To lock a drone's folding antenna mast upright, a collar is screwed down over its hinge by hand. Undone and lifted, it lets the mast fold, and it stays on the mast.

Heights are from the flat seat at the foot of the hinge, which is 19 mm across. The hinge sits in a round boss, 12.4 mm in diameter and 15 mm high, with a slot in its front. Out of it rises the mast's lower end, with an M7 x 1 outer thread from 14.5 to 28.5 mm. Above that is a 4 mm rod, with cable ties from 58 mm upwards. The collar must rise clear of the boss below those ties.

A 5 N push on the receiver, 108 mm up, must not rock the mast. Make 300 a year, for outdoor use.

The collar has to join two things, the boss below and the thread above, so it is a nut with a skirt. It is round throughout: turned from 6061-T6 and anodised.

The skirt's bore is 12.5 mm, 0.1 over the boss, and 16 mm deep. That is 1 mm more than the boss is high, so the collar lands on the seat and not on the boss. Tightening it then pulls the mast up against its hinge pin and takes out the play. The skirt alone would let the mast rock: 0.1 mm of play over 15 mm of guidance is 0.7 mm each way at the receiver. The tightened collar's pressure on the seat stops that. The push of 5 N x 108 mm = 0.54 N m tips the collar about its lower edge, 7.2 mm from the middle, so it must press on the seat with at least 75 N. With a friction of 0.2 in thread and seat that takes 0.17 N m, which fingers can give.

Above lie 12 mm of M7 x 1 thread. The whole is 28 mm long. It must rise 18 mm to pass the boss's edge as the mast swings. It then ends at 46, well below the ties. The outside is 15 mm, which leaves a 1.25 mm skirt wall, and it tapers to 9.6 mm at the top.

CAD program (build123d, mm):

```python
"""Mast collar."""

import math
from build123d import *

BOSS_D = 12.5
SWIVEL_D = 7
NUT_D = 15
NUT_L = 28
NUT_SKIRT = 16


def outline(*corners):
    """A polygon; a corner's third number is its radius."""
    points, ends, edges = [Vector(c[0], c[1]) for c in corners], [], []
    for corner, before, p, after in zip(corners, points[-1:] + points, points, points[1:] + points[:1]):
        back, on, r = (before - p).normalized(), (after - p).normalized(), corner[2] if len(corner) > 2 else 0
        half = math.radians(back.get_angle(on)) / 2
        ends.append((p + back * (r / math.tan(half)), p + on * (r / math.tan(half))))
        if r:
            edges.append(Edge.make_three_point_arc(ends[-1][0], p + (back + on).normalized() * (r / math.sin(half) - r), ends[-1][1]))
    edges += [Edge.make_line(a[1], b[0]) for a, b in zip(ends, ends[1:] + ends[:1])]
    face = Face(Wire(edges))
    return face if face.normal_at().Z > 0 else -face


def spun(*corners):
    """A half section, in radius and height, ready to revolve about Z."""
    return Plane.XZ * outline(*corners)


r, skirt, bore = NUT_D / 2, BOSS_D / 2, SWIVEL_D / 2
with BuildPart() as collar:  # screws down the swivel, over the foot's boss and onto its plate, and so holds the mast upright
    revolve(spun((skirt + 0.3, 0), (r - 0.3, 0), (r, 0.3), (r, 17), (4.8, NUT_L), (bore, NUT_L), (bore, NUT_SKIRT), (skirt, NUT_SKIRT), (skirt, 0.3)), Axis.Z)

result = collar.part
```
